A whiteboard machine of up to 15 kg hangs on a wall by two uprights. Design one that serves on either side; 80 a year.

Measure from the lower end and the front face. A foot is welded on below, all round. A beam 20 mm deep is welded on top at 598 mm, flush with the front. The board's back lies in the front plane, and the inner faces of the two uprights stand 900 mm apart; outside them there is 20 mm for each. Equipment behind the board reaches 39.4 mm back and must not touch the wall.

The machine hangs on 5 mm wall screws with heads up to 10 mm, two to each upright, and must lift on and off without loosening them. On the right-hand upright, cable clips screw to the inner face at 240, 350 and 460 mm, 11 mm from the front, and a cable clamp at 560 mm, 18 mm from the front.

Equipment 39.4 mm deep has to clear the wall, so the upright is 40 mm deep. Steel tube of 20 x 40 x 1 mm gives that depth with little weight, and it only needs sawing to 598 mm.

Two keyholes in the back, 520 mm apart, take the wall screws. The 11 mm eye passes the head, and a 5.5 mm slot rises 12 mm from it, so the frame drops onto the screws and lifts off again. Four points share 15 kg, about 37 N each; on a 5 mm screw and a 1 mm wall that is 7 MPa.

The 2.2 mm pilots for the clips are drilled in every upright, so left and right are one part; on the left they stay empty. The keyholes and the top rim, half of which stays open behind the beam, get a 0.3 mm chamfer. The lower end is left square for its weld.

The part in FreeCAD (millimetres):

```python
"""Upright. The origin is in the middle of the tube, with z up: the front face lies at y = -20 and the lower end at z = -299.
BOARD_Z, ANCHOR_Z and UPRIGHT_CLIPS are heights above the foot's underside, 40 below the lower end."""

import math

import FreeCAD as App
import Part
from FreeCAD import Vector

PILOT = 2.2  # for a 2.9 tapping screw
EDGE_BREAK = 0.3  # on the cut edges of pieces that are too long to tumble
BOARD_H = 600
BOARD_Z = 338
BOARD_TOP = BOARD_Z + BOARD_H / 2
UPRIGHT_W, FOOT_H = 20, 40
UPRIGHT_D, UPRIGHT_WALL = 40, 1
UPRIGHT_L = BOARD_TOP - FOOT_H
UPRIGHT_Z = (BOARD_TOP + FOOT_H) / 2
KEYHOLE_D, KEYHOLE_W, KEYHOLE_L, KEYHOLE_SPAN = 11, 5.5, 12, 520  # for 5 mm wall screws; the slot rises from the eye
TUBE_R = 2
POST_W = 25
ROD_Y = POST_W / 2
CAR_T = 28
CAR_BACK = ROD_Y + CAR_T / 2
CAM_T = 3
GRIP_EAR = 9
GRIP_R = 4.5
GRIP_T = 2
LOOP_Y = CAR_BACK + CAM_T + GRIP_T - GRIP_R
ANCHOR_Z = 600
CLIP_Y = 11
UPRIGHT_CLIPS = (500, 390, 280)
UPRIGHT_PILOTS = [(CLIP_Y, z) for z in UPRIGHT_CLIPS] + [(LOOP_Y - GRIP_EAR, ANCHOR_Z)]


def rounded_bar(w, h, r, length):
    bar = Part.makeBox(w, h, length, Vector(-w / 2, -h / 2, -length / 2))
    corners = [e for e in bar.Edges if abs(e.Vertexes[0].Z - e.Vertexes[-1].Z) > length / 2]
    return bar.makeFillet(r, corners)


def tube(w, h, wall, length):
    outer = rounded_bar(w, h, TUBE_R, length)
    return outer.cut(rounded_bar(w - 2 * wall, h - 2 * wall, TUBE_R - wall, length))


def keyhole(z):
    y = UPRIGHT_D / 2
    r, s = KEYHOLE_D / 2, KEYHOLE_W / 2
    neck = z + math.sqrt(r**2 - s**2)  # where the slot leaves the eye
    top = z + KEYHOLE_L
    a, b = Vector(-s, y, neck), Vector(s, y, neck)
    c, d = Vector(s, y, top), Vector(-s, y, top)
    wire = Part.Wire([
        Part.Arc(a, Vector(0, y, z - r), b).toShape(),
        Part.LineSegment(b, c).toShape(),
        Part.Arc(c, Vector(0, y, top + s), d).toShape(),
        Part.LineSegment(d, a).toShape(),
    ])
    return Part.Face(wire).extrude(Vector(0, -2 * UPRIGHT_WALL, 0))


upright = tube(UPRIGHT_W, UPRIGHT_D, UPRIGHT_WALL, UPRIGHT_L)
top_edges = [e for e in upright.Edges if e.CenterOfMass.z > UPRIGHT_L / 2 - 0.001]
upright = upright.makeChamfer(EDGE_BREAK, top_edges)  # the lower end is welded to the foot all round

upright = upright.cut([keyhole(-KEYHOLE_SPAN / 2), keyhole(KEYHOLE_SPAN / 2)])
back = max(upright.Faces, key=lambda f: f.CenterOfMass.y)
keyhole_edges = [e for w in back.Wires if not w.isSame(back.OuterWire) for e in w.Edges]
upright = upright.makeChamfer(EDGE_BREAK, keyhole_edges)

# for the cable clips; the left upright's stay empty
pilots = [
    Part.makeCylinder(
        PILOT / 2,
        2 * UPRIGHT_WALL,
        Vector(-UPRIGHT_W / 2, y - UPRIGHT_D / 2, z - UPRIGHT_Z),
        Vector(1, 0, 0),
    )
    for y, z in UPRIGHT_PILOTS
]
result = upright.cut(pilots)
Part.show(result)
```
